Close the underside of a drone's front arm and stand the drone on the ground with the same piece. Datum: the rotor axis, x outward, z from the arm's underside. The ground is at z = -34.

The shell above is 0.9 mm thick. Inside, its beam is 8.6 mm wide and its round pod 17.4 mm in diameter. It offers holes for 1.4 mm screws at x = -68 and -35, in bosses that end 2.3 mm above the underside, and for 1.2 mm screws at (8.55, ±3.85). From 58 mm inward the underside steps up, reaching z = 2.3 at x = -63. At x = -74.5 the arm turns on a 5.4 mm post.

The rotor drive rests on your part at z = 1.8, on a 14.9 mm foot. Its motor ends at x = -28.6 and must not creep back. On its outer side the pod carries a lug for a propeller guard, 13.2 mm wide at x = 6.8 and 7.4 mm at its end, x = 12.1. Beyond x = 6.7, and up to 6.7 mm either side of the arm's line, the lug, the pod's wall and the bosses of the 1.2 mm screws end at z = 1.8; your part fills the space below them. A guard's tongue, 4.8 x 0.8 mm, passes through just outside the pod at a radius of 9.8 to 11 mm. Hard landings and hands push the foot sideways with 15 N. One piece must fit left and right arms: 400,000 a year.

The foot's side push sets the shape. 15 N at 34 mm is 510 N mm at the pod. A hollow leg of 8.6 x 9.4 mm with 1.2 mm walls takes that at about 6.5 MPa, so the joint to the arm matters more than the leg.

I mould leg and floor together in ABS. Round the leg the floor is 1.8 mm thick, with two arcs of a 17.3 mm rim that plug 6.3 mm up into the pod. The pod's wall then shares the moment with the screws. Two low ribs run from the rim to the screw at x = -35 and stiffen the floor on the inboard side.

Elsewhere the floor is 1.2 mm thick and 8.3 mm wide. It follows the step up to the pivot, where a 5.5 mm eye with a lead-in turns on the post. A small upright 0.25 mm behind the motor stops it creeping.

The leg's core opens upward into the pod, so it draws with the rest of the inside. The piece is symmetrical about the arm's line, so one mould serves both sides.

CAD program (CadQuery, mm):

```python
"""Front arm floor."""

from math import radians, tan
import cadquery as cq

WALL, THIN_WALL, DRAFT, LEAD_IN = 1.2, 0.9, 0.6, 0.3
CLEAR_D = 1.6
HEAD_ROOM_D = 3.0
WELL_D = 5.4
SMALL_HEAD_H = 1.0
SMALL_CLEAR_D = 1.35
SMALL_ROOM_D = 2.5

# The arm's own frame: origin under the rotor, x outward along the arm.
ARM_LENGTH = 74.5  # from pivot to rotor
UNDER_RAMP = (11.5, 16.5)  # from the pivot: where the underside drops from the root
LEG = 34
RIM = 6.3  # how far the floor's rim reaches up into the pod
ARM_W = 10.4
ROOT_LOW = 2.3
POD_D = 19.2
LUG = [(6.8, -6.6), (12.1, -3.7), (12.1, 3.7), (6.8, 6.6)]  # socket for a propeller guard
LUG_H, LUG_GROOVE_R, LUG_GROOVE_DEPTH = 7, (9.8, 11), 0.6
GUARD_SLOT_W = 5  # the guard's tongue goes right through the lug and hooks under it
LUG_SCREWS = [(8.55, -3.85), (8.55, 3.85)]
PLATE_T, PLATE_PLAY, POD_FLOOR, RIM_BORE, FLOOR_RIB = 1.2, 0.1, 1.8, 15.1, (3.25, 3.2)  # the arm's floor; its ribs' inner face and height
ROOT_SCREW, BEAM_SCREW, CUP_H = 6.5, 35, 2.3  # from the pivot, from the rotor
LEG_TOP, LEG_FOOT, LEG_BEVEL, LEG_BLEND = (-2.2, 6.4, 9.4), (-1.5, 4.5, 7.6), 0.9, 0.5  # from x, to x, width
POST_D = 5.4
JOURNAL_PLAY = 0.1
MOTOR_L = 20
MOTOR_Z, MOTOR_FACE = 6.5, -8.6


def lean(height, draft=DRAFT):
    return abs(height) * tan(radians(draft))


def rect(x0, y0, x1, y1):
    (x0, x1), (y0, y1) = sorted((x0, x1)), sorted((y0, y1))
    return [(x0, y0), (x1, y0), (x1, y1), (x0, y1)]


def inset(points, by):
    """An anticlockwise outline with each side moved inward."""
    moved = []
    for before, corner, after in zip([points[-1], *points], points, [*points[1:], points[0]]):
        a = (cq.Vector(*corner) - cq.Vector(*before)).normalized()
        b = (cq.Vector(*after) - cq.Vector(*corner)).normalized()
        scale = by / (1 + a.dot(b))
        moved.append((corner[0] - (a.y + b.y) * scale, corner[1] + (a.x + b.x) * scale))
    return moved


def stack(*levels):
    """A ruled loft through outlines, each given with its height."""
    wires = [cq.Wire.makePolygon([cq.Vector(x, y, z) for x, y in points], close=True) for points, z in levels]
    return cq.Workplane(obj=cq.Solid.makeLoft(wires, True))


def rib(points, z0, z1, draft=DRAFT):
    """An outline drawn from z0 to z1, narrowing by the draft."""
    return stack((points, z0), (inset(points, lean(z1 - z0, draft)), z1))


def boss(d, z0, z1, draft=DRAFT):
    """A round boss or core pin of diameter d at z0, narrowing toward z1 by the draft."""
    r, height = d / 2, z1 - z0
    if not draft:
        return cq.Workplane(origin=(0, 0, z0)).circle(r).extrude(height)
    return cq.Workplane(obj=cq.Solid.makeCone(r, r - lean(height, draft), height, cq.Vector(0, 0, z0)))


def mouth(d, z):
    """The lead-in of a hole of diameter d that starts at z and runs up."""
    return boss(d + 2 * LEAD_IN, z, z + LEAD_IN + 0.05, 45)


def peg(d, z0, z1):
    """A boss of diameter d at z0 with a lead-in on its tip at z1."""
    r = d / 2 - lean(z1 - z0)
    corners = [(0, z0), (d / 2, z0), (r, z1 - LEAD_IN), (r - LEAD_IN, z1), (0, z1)]
    return cq.Workplane("XZ").polyline(corners).close().revolve(360, (0, 0), (0, 1))


def underside(lift=0.0):
    """x, z of the arm's underside, from behind its eye to beyond its pod."""
    start, end = (s - ARM_LENGTH for s in UNDER_RAMP)
    return [(-ARM_LENGTH - 30, ROOT_LOW + lift), (start, ROOT_LOW + lift), (end, lift), (40, lift)]


def lug_slot():
    """The groove along the pod on top of the lug, and the slot in its middle for a guard's tongue."""
    inner, outer = LUG_GROOVE_R
    return (
        rib(inset(LUG, 0.6), LUG_H - LUG_GROOVE_DEPTH, LUG_H, 0)
        .union(rib(rect(0, -GUARD_SLOT_W / 2, 15, GUARD_SLOT_W / 2), -1, LUG_H, -DRAFT))
        .intersect(boss(2 * outer, -1, LUG_H, -DRAFT))
        .cut(boss(2 * inner, -1, LUG_H, 0.5))
    )


def leg_form(depth=0.0):
    """The leg under a pod, or the core so far inside it."""

    def section(x0, x1, width):
        x0, x1, y, bevel = x0 + depth, x1 - depth, width / 2 - depth, LEG_BEVEL - depth * 0.55
        return [(x0 + bevel, -y), (x1 - bevel, -y), (x1, bevel - y), (x1, y - bevel), (x1 - bevel, y), (x0 + bevel, y), (x0, y - bevel), (x0, bevel - y)]

    leg = stack((section(*LEG_TOP), 0.5 + 1.5 * depth), (section(*LEG_FOOT), depth - LEG))
    if not depth:
        leg = leg.faces("<Z").edges().chamfer(0.4)
    return leg


edge, (rib_y, rib_top) = THIN_WALL + PLATE_PLAY + 0.03, FLOOR_RIB

# it plugs into the pod, whose wall then takes a side push on the leg
cup = (
    peg(POD_D - 2 * THIN_WALL - JOURNAL_PLAY, 0, RIM)
    .cut(boss(RIM_BORE, POD_FLOOR, RIM + 1, -DRAFT))
    .cut(rib(rect(0, -5.5, 12, 5.5), POD_FLOOR, RIM + 1, -DRAFT))
    .cut(rib(rect(-12, -rib_y, 0, rib_y), POD_FLOOR, RIM + 1, -DRAFT))
    .cut(rib(rect(-12, -ARM_W / 2 + 0.8, 0, ARM_W / 2 - 0.8), rib_top, RIM + 1, -DRAFT))
)

# the part of the pod's rim that belongs to the floor, and the lug's own floor
lug_x, lug_y = LUG[0]
lug = (
    boss(POD_D, 0, POD_FLOOR, 0)
    .intersect(rib(rect(lug_x, lug_y, 30, -lug_y), 0, POD_FLOOR, 0))
    .union(rib(LUG, 0, POD_FLOOR, 0))
)

beam_w = ARM_W - 2 * edge
plate = (
    cq.Workplane("XZ")
    .polyline([*underside(), *reversed(underside(PLATE_T))])
    .close()
    .extrude(20, both=True)
)
shell = (
    cq.Workplane("XY")
    .center(-ARM_LENGTH / 2, 0)
    .slot2D(ARM_LENGTH + beam_w, beam_w)
    .extrude(5)
    .intersect(plate)
    .union(cup)
    .union(lug)
)

# ribs from the cup to the beam's screw
for side in (-1, 1):
    shell = shell.union(
        rib(rect(-BEAM_SCREW - 3, side * rib_y, -RIM_BORE / 2 + 0.5, side * (ARM_W / 2 - edge)), PLATE_T, rib_top - 0.1)
    )

# the hollow leg, blended into the floor
shell = shell.union(leg_form())
shell = shell.edges(cq.selectors.BoxSelector((-3, -5, -0.1), (7, 5, 0.1), boundingbox=True)).fillet(LEG_BLEND)
shell = shell.cut(leg_form(WALL))

# where the lower shell is screwed on, with the height of its underside there
for place in [(ROOT_SCREW - ARM_LENGTH, 0, ROOT_LOW), (-BEAM_SCREW, 0, 0)]:
    shell = (
        shell.union(boss(WELL_D, 0.5, CUP_H).translate(place))
        .cut(boss(HEAD_ROOM_D, -1, CUP_H - 1, 0).translate(place))
        .cut(boss(CLEAR_D, 0, CUP_H + 1, 0).translate(place))
    )

for x, y in LUG_SCREWS:
    shell = (
        shell.cut(boss(SMALL_ROOM_D, -1, SMALL_HEAD_H, 0).translate((x, y, 0)))
        .cut(boss(SMALL_CLEAR_D, 0, 5, 0).translate((x, y, 0)))
    )
shell = shell.cut(lug_slot())

pivot = (-ARM_LENGTH, 0, 0)
shell = (
    shell.cut(boss(POST_D + JOURNAL_PLAY, 0, 5, 0).translate(pivot))
    .cut(mouth(POST_D + JOURNAL_PLAY, ROOT_LOW).translate(pivot))
)

back = MOTOR_FACE - MOTOR_L - 0.25
shell = shell.union(rib(rect(back - 1.4, -2, back, 2), 0.5, MOTOR_Z - 2, 0.5))  # keeps the motor in its sleeve

result = shell
```
